A gripper turns 90° under a picker's arm. An air-driven rack turns its pinion, and this housing holds both. Origin: pinion axis at mid-tooth; z up.

- Pinion along z, in two 12 × 24 × 6 mm bearings with outer faces at z ±16.
- Rack piston along y at x = 14: 16 mm nominal, 51.9 mm long, 14.1 mm of travel, 6 bar. Its seals lie 3 to 5 mm from each end and must never cross an opening.
- End caps stop the piston. Each has four M4 screws at x −14.5 and 20.5, z ±13.5, an O-ring, 16.5 × 1.5 mm, and a grease screw at x = −10.
- Above: a plate, its underside at z = 35, with clearance holes for M4 screws at x −14 and 20, y ±28.5. Two 10 mm screw heads hang 6 mm below it at x = −9, y ±18.5.
- 400 a year; keep it light.

The bores must sit accurately to each other, so I mill the housing from a 6061 block. The length is 66 mm: the piston plus its travel.

One 24 mm bore takes both bearings, with circlip grooves outside them. It cuts into the rack's bore and opens a window to y ±10.4. The inner edge of a seal comes no nearer than y = 33 − 5 − 14.1 = 13.9, so 3.5 mm of whole bore remains.

The rack's bore is reamed and hard anodised, since a piston and seals rub in it. Its outer wall is 4 mm at the thinnest, and 2.2 mm beside the cap's O-ring, where 6 bar gives only about 3 MPa.

Two posts, 16 mm high, meet the plate and leave room for the screw heads between them. A recess at each end takes the cap's O-ring. A 3 mm way runs from each end to the pinion for grease.

The model, in CadQuery:

```python
"""Wrist housing."""

import cadquery as cq

BOTH = (-1, 1)
LEAD_IN = 0.5
SCREW_D, PITCH = 4, 0.7
CLIP_GROOVE = (25.2, 1.3)  # DIN 472
PRESS = 0.02  # of a bearing (C3 clearance) in its N7 bore
WRIST_BOX = ((-20, 26), (-33, 33), (-19, 19))
WRIST_POST = (9, 16)
WRIST_SCREWS = [(x, 28.5 * s) for x in (-14, 20) for s in BOTH]
CAP_SCREWS = [(x, 13.5 * s) for x in (-14.5, 20.5) for s in BOTH]
GREASE_X = -10
MODULE = 1
TEETH = 18
RACK_D = 16
RACK_LINE = 5
RACK_X = MODULE * TEETH / 2 + RACK_LINE
WRIST_BEARING_D = 24

WRIST_HALF, WRIST_TOP = WRIST_BOX[1][1], WRIST_BOX[2][1]
CAP_SEAL = (19.6, 1.2)
WRIST_CLIP_Z = WRIST_TOP - 3


def block(x, y, z):
    """A box between limits."""
    return cq.Workplane("XY", origin=(x[0], y[0], z[0])).box(
        x[1] - x[0], y[1] - y[0], z[1] - z[0], centered=False
    )


def tapped(plane, points, depth, way):
    """Blind tapped holes, with their core holes running on past the thread."""
    thread = plane.pushPoints(points).circle(SCREW_D / 2).extrude(way * depth)
    core = plane.pushPoints(points).circle((SCREW_D - PITCH) / 2).extrude(way * (depth + 2 * PITCH))
    return thread.union(core)


housing = block(*WRIST_BOX)
post_z = (WRIST_TOP, WRIST_TOP + WRIST_POST[1])
for y in ((-WRIST_HALF, -WRIST_HALF + WRIST_POST[0]), (WRIST_HALF - WRIST_POST[0], WRIST_HALF)):
    housing = housing.union(block(WRIST_BOX[0], y, post_z))

# both bearings, with lead-ins and clip grooves
bore_r = (WRIST_BEARING_D - PRESS) / 2
lower_r = WRIST_BEARING_D / 2 + LEAD_IN
groove_r = CLIP_GROOVE[0] / 2
groove_end = WRIST_CLIP_Z + CLIP_GROOVE[1]
bearings = (
    cq.Workplane("XZ")
    .polyline([
        (0, -WRIST_TOP),
        (lower_r, -WRIST_TOP),
        (bore_r, -WRIST_TOP + lower_r - bore_r),
        (bore_r, -groove_end),
        (groove_r, -groove_end),
        (groove_r, -WRIST_CLIP_Z),
        (bore_r, -WRIST_CLIP_Z),
        (bore_r, WRIST_CLIP_Z),
        (groove_r, WRIST_CLIP_Z),
        (groove_r, groove_end),
        (bore_r, groove_end),
        (bore_r, WRIST_TOP - LEAD_IN),
        (bore_r + LEAD_IN, WRIST_TOP),
        (0, WRIST_TOP),
    ])
    .close()
    .revolve(360, (0, 0, 0), (0, 1, 0))
)
housing = housing.cut(bearings)

# plate screws
housing = housing.cut(tapped(cq.Workplane("XY", origin=(0, 0, post_z[1])), WRIST_SCREWS, 10, -1))

# rack, with a seal and a lead-in at each end
seal_floor = WRIST_HALF - CAP_SEAL[1]
rack_r, sink_r = RACK_D / 2, (RACK_D + 0.8) / 2
rack_end = [
    (rack_r, seal_floor - (sink_r - rack_r)),
    (sink_r, seal_floor),
    (CAP_SEAL[0] / 2, seal_floor),
    (CAP_SEAL[0] / 2, WRIST_HALF),
    (0, WRIST_HALF),
]
rack = (
    cq.Workplane("XY", origin=(RACK_X, 0, 0))
    .polyline([(r, -y) for r, y in reversed(rack_end)] + rack_end)
    .close()
    .revolve(360, (0, 0, 0), (0, 1, 0))
)
housing = housing.cut(rack)

# grease ways and cap screws
for s in BOTH:
    end = cq.Workplane("XZ", origin=(0, s * WRIST_HALF, 0))
    housing = housing.cut(end.center(GREASE_X, 0).circle(3 / 2).extrude(s * (WRIST_HALF - 2)))
    housing = housing.cut(tapped(end, CAP_SCREWS, 9, s))

result = housing
```
